Design the hinged jaw of a pair of locking filter pliers, which a strut mechanism drives onto a can of 60 to 100 mm. With its main pivot as datum and x rearward, it turns on a 4.9 mm rivet between walls 7.2 to 7.4 mm apart, under a fixed arch that passes 5.5 mm above the pivot; a second 4.9 mm rivet at (-2.7, -26), between walls 7.4 mm apart, drives it with 2.8 kN, and the main pivot then carries 3.5 kN. A return spring with a round end loop of 0.9 mm wire, 4.4 mm inside, hooks on at (1, -13.4), and the opposing jaw's teeth lie between (-95, -18) and (-64, 3) when the tool is set just inside the setting for a 53 mm can. The can loads the tip with 1 kN near (-80, -46); the yearly need is 100,000, for oily, damp use.

Bending at the neck settles the material. About 46 mm behind the front load, where the arm has just thinned, it is roughly 6.9 × 7.9 mm, so 1 kN gives 6 × 46,000 / (6.9 × 7.9²) = 640 MPa, and slightly more with rounded edges. I use 42CrMo4, drop forged and hardened to about 46 HRC, then nickel plated.

The toothed end is 10 mm thick. A short ramp takes it down to 6.9 mm, ground on both sides, which leaves 0.3 to 0.5 mm of side room at the main pivot. Round that pivot the jaw ends in a lobe of 4.8 mm radius, which clears the arch and leaves 2.3 mm of steel over the hole at mid-thickness.

Two groups of four teeth face the opposing ones, so that a can is trapped at several places and not only at the tips. The forged fillet behind them is left uncut, since the neck is the weak place.

A closed loop this small can't thread through 6.9 mm of steel, so the spring's 3 mm hole sits in a web sunk to 2.6 mm and open toward the spring.

The part in CadQuery (millimetres):

```python
"""Moving jaw."""

from math import cos, radians, sin
import cadquery as cq


def polar(centre, radius, angle):
    return centre[0] + radius * cos(radians(angle)), centre[1] + radius * sin(radians(angle))


PIVOT_A = (0, 0)  # moving jaw in the fixed handle
PIVOT_B = (-2.7, -26)  # moving handle on the moving jaw
HOLE_D = 5
JAW_T, JAW_TIP_T, JAW_RAMP, JAW_DRAFT, JAW_EDGE_R = 6.9, 10, 3.5, 5, 1
PANEL_L, PANEL_W, PANEL_DEPTH, PANEL_DRAFT = 16, 6, 0.6, 30
LOBE_R = 4.8  # the moving jaw's lobe
LOBE = [(-LOBE_R, 0.5, 1.5), (0, LOBE_R), (LOBE_R, -1, 5)]
MOVING_JAW = [(-80.5, -44.7, 1.5), (-64, -45.5, 20), (-49.3, -42, 2), (-42.8, -45.7, 5), (-31, -37.8), (-23, -27.5, 20),
              (-17.8, -14.5), (-16, -0.85, 1.5), *LOBE, (4, -8, 10), (4.5, -14.5, 4), (2.3, -19.5, 6), (4, -31, 6), (-5, -33, 10),
              (-15, -40, 40), (-46, -53.4), (-78.5, -57.7, 4), (-83.8, -49.5, 4)]
MOVING_RAMP, MOVING_RAMP_ANGLE = (-37, -46, 0), 14
MOVING_PANEL, MOVING_PANEL_ANGLE = (-18, -34.5), 22
SPRING_HOLE, SPRING_HOLE_D = (1, -13.4), 3
WEB_T, WEB_W, WEB_ANGLE, WEB_DRAFT = 2.6, 9, 20, 15
TEETH, TOOTH_PITCH, TOOTH_DEPTH = 4, 3.8, 1.9
ROOT_R = 0.6  # roots rounded against quench cracks
MOVING_TEETH = [((-80.2, -46.5), -2), ((-60.7, -46.4), 13)]
MOVING_RELIEF = [(-66.5, -48.8, 1), (-62.7, -48.3, 1)]
MOVING_RUN_OUT = [(-43, -44.9, 0), (-43, -15, 0), (-85, -15, 0), (-85, -51, 0)]
THROUGH = 100


def outline(points):
    """A face bounded by lines and arcs, with its corners rounded."""
    profile = cq.Workplane("XY").moveTo(*points[0][:2])
    run = []
    for point in points[1:] + points[:1]:
        run.append(point[:2])
        if len(point) == 3:
            profile = profile.lineTo(*run[0]) if len(run) == 1 else profile.threePointArc(*run)
            run = []
    face = cq.Face.makeFromWires(profile.wire().val())
    for x, y, r in (p for p in points if len(p) == 3 and p[2]):
        corner = min(face.Vertices(), key=lambda v: (v.Center() - cq.Vector(x, y, 0)).Length)
        face = face.fillet2D(r, [corner])
    return face


def forging():
    """The jaw at its forged and ground sizes, before teeth and holes: thick at the toothed end, with a sunk panel on each side behind it."""
    jaw = cq.Workplane("XY").add(outline(MOVING_JAW)).extrude(JAW_TIP_T / 2, taper=JAW_DRAFT)
    ramp = (
        cq.Workplane("XZ")
        .polyline([(0, JAW_TIP_T / 2), (JAW_RAMP, JAW_T / 2), (THROUGH, JAW_T / 2), (THROUGH, JAW_TIP_T), (0, JAW_TIP_T)])
        .close()
        .extrude(THROUGH, both=True)
        .rotate((0, 0, 0), (0, 0, 1), MOVING_RAMP_ANGLE)
        .translate(MOVING_RAMP)
    )
    jaw = jaw.cut(ramp)
    top = [e for f in jaw.faces().vals() if f.normalAt().z > 0.5 for e in f.Edges()]
    rim = [e for e in top if sum(e.isSame(other) for other in top) == 1]
    jaw = jaw.newObject(rim).fillet(JAW_EDGE_R)
    panel = (
        cq.Workplane("XY", origin=(*MOVING_PANEL, JAW_T / 2))
        .slot2D(PANEL_L, PANEL_W, MOVING_PANEL_ANGLE)
        .extrude(-PANEL_DEPTH, taper=PANEL_DRAFT)
    )
    # thin web for the spring's hook
    web = (
        cq.Workplane("XY", origin=(*polar(SPRING_HOLE, WEB_W / 2, WEB_ANGLE), JAW_T / 2))
        .slot2D(2 * WEB_W, WEB_W, WEB_ANGLE)
        .extrude((WEB_T - JAW_T) / 2, taper=WEB_DRAFT)
    )
    return jaw.cut(panel).cut(web).mirror("XY", union=True)


def tooth_gaps():
    """What is cut from the forging to leave two groups of teeth with a relief between them."""
    front, rear = ([(*polar(polar(first, k * TOOTH_PITCH / 2, angle), k % 2 * TOOTH_DEPTH, angle - 90), k % 2 * ROOT_R)
                    for k in range(2 * TEETH - 1)] for first, angle in MOVING_TEETH)
    return outline(front + MOVING_RELIEF + rear + MOVING_RUN_OUT)


result = (
    forging()
    .cut(cq.Workplane("XY").add(tooth_gaps()).extrude(JAW_TIP_T, both=True))
    .pushPoints([PIVOT_A, PIVOT_B])
    .circle(HOLE_D / 2)
    .cutThruAll()
    .pushPoints([SPRING_HOLE])
    .circle(SPRING_HOLE_D / 2)
    .cutThruAll()
)
```
